- Job: close the well behind a small drone's battery bay, keep the battery plug down in it, and lead its two 1.5 mm wires into the body.
- Datum: ball centre, z up, nose +y; mm.
- Lower body: the well's top face is at z −31, 28.2 wide, from y −37 to the body's tail wall at y −21. Screw bosses at (±10.2, −33), for 1.7 × 5 screws from above.
- Plug: 16 wide, y −35.5 to −30.6, top at z −37.8. Wires leave its top at x ±3.75, y −33.5.
- Tail wall: an opening 6 wide, z −29.8 to −27.8, on the centreline.
- Load: the plug must not lift when a battery is pushed on or pulled off along y, or in a 1.5 m drop.
- 30,000 a year, indoors.

The wires have to climb out of the well and turn forward through the tail wall, so a flat lid won't do. I give a 1.2 mm plate a raised duct on its middle, 6 mm wide inside with its ceiling at z −27.8, level with the top of the wall's opening. Two 1.5 mm wires lie side by side in it.

Two ribs, each 1.3 mm thick at the root, hang 6.8 mm down from the plate and end at the plug's top face, one near each side of the plug and clear of the wires. They keep it down without any screw of its own.

ABS is enough for these light loads. Plate, duct and ribs all lie along one pull, so a two-plate mould makes the piece, with the sprue on the duct. Two 2.2 mm holes pass the screws. The front edge stops 0.1 mm short of the tail wall, so the lid drops in freely.

The model, in FreeCAD:

```python
"""Plug cover."""

import math

import FreeCAD as App
import Part
from FreeCAD import Vector

DRAFT = 1
SHUT_DRAFT = 3
WALL = 1.2
CLEAR = 2.1
BODY = 42
DUCT_W, DUCT_TOP = 6, -27.8
BODY_BOTTOM = -31
BAY_W = 28.2
BAY_REAR = -37
TUNNEL_END = -29.2
CONTACT_Z = -41
PLUG_W, PLUG_H = 16, 6.4
COVER_SCREWS = [(-10.2, -33), (10.2, -33)]
FLOOR_Z = BODY_BOTTOM + WALL


def oblong(x0, x1, y0, y1, z):
    return Part.makePolygon([
        Vector(x0, y0, z),
        Vector(x1, y0, z),
        Vector(x1, y1, z),
        Vector(x0, y1, z),
        Vector(x0, y0, z),
    ])


def drafted(x0, x1, y0, y1, wide, narrow, draft=DRAFT, radius=0):
    """The oblong, full size at height wide, drawn in by the draft toward height narrow."""
    x0, x1 = sorted((x0, x1))
    height = abs(narrow - wide)
    inset = height * math.tan(math.radians(draft))
    prism = Part.makeLoft([
        oblong(x0, x1, y0, y1, wide),
        oblong(x0 + inset, x1 - inset, y0 + inset, y1 - inset, narrow),
    ], True, True)
    if radius:
        # Each square corner gives way to a quarter cone
        up = Vector(0, 0, 1)
        corners = [
            (x1 - radius, y1 - radius, 0),
            (x0 + radius, y1 - radius, 90),
            (x0 + radius, y0 + radius, 180),
            (x1 - radius, y0 + radius, 270),
        ]
        for x, y, angle in corners:
            centre = Vector(x, y, min(wide, narrow))
            r_low, r_high = radius, radius - inset
            if narrow < wide:
                r_low, r_high = r_high, r_low
            square = Part.makeBox(radius, radius, height, centre)
            quarter = Part.makeCone(r_low, r_high, height, centre, up, 90)
            prism = prism.cut(square.rotated(centre, up, angle))
            prism = prism.fuse(quarter.rotated(centre, up, angle))
        prism = prism.removeSplitter()
    return prism


def cover_duct():
    return drafted(-DUCT_W / 2, DUCT_W / 2, BAY_REAR + 2.2, -BODY / 2 + 1, BODY_BOTTOM, DUCT_TOP, SHUT_DRAFT)


def cover_blank():
    front = -BODY / 2 - 0.1
    plate = drafted(-BAY_W / 2, BAY_W / 2, BAY_REAR, front, BODY_BOTTOM, FLOOR_Z, SHUT_DRAFT, 1)
    housing = drafted(-DUCT_W / 2 - WALL, DUCT_W / 2 + WALL, BAY_REAR + 1, front, BODY_BOTTOM, DUCT_TOP + WALL, SHUT_DRAFT)
    return plate.fuse(housing).removeSplitter()


def screw_hole(x, y):
    radius = (CLEAR + 0.1) / 2
    height = FLOOR_Z - BODY_BOTTOM
    inset = height * math.tan(math.radians(DRAFT))
    return Part.makeCone(radius, radius - inset, height, Vector(x, y, BODY_BOTTOM))


cover = cover_blank().cut(cover_duct())
# Two ribs hold the plug down
ribs = [
    drafted(side * (PLUG_W / 2 - 2.3), side * (PLUG_W / 2 - 1), BAY_REAR + 1.6, TUNNEL_END - 1.5, BODY_BOTTOM, CONTACT_Z + PLUG_H / 2)
    for side in (-1, 1)
]
cover = cover.multiFuse(ribs).removeSplitter()
for x, y in COVER_SCREWS:
    cover = cover.cut(screw_hole(x, y))

result = cover
Part.show(result)
```
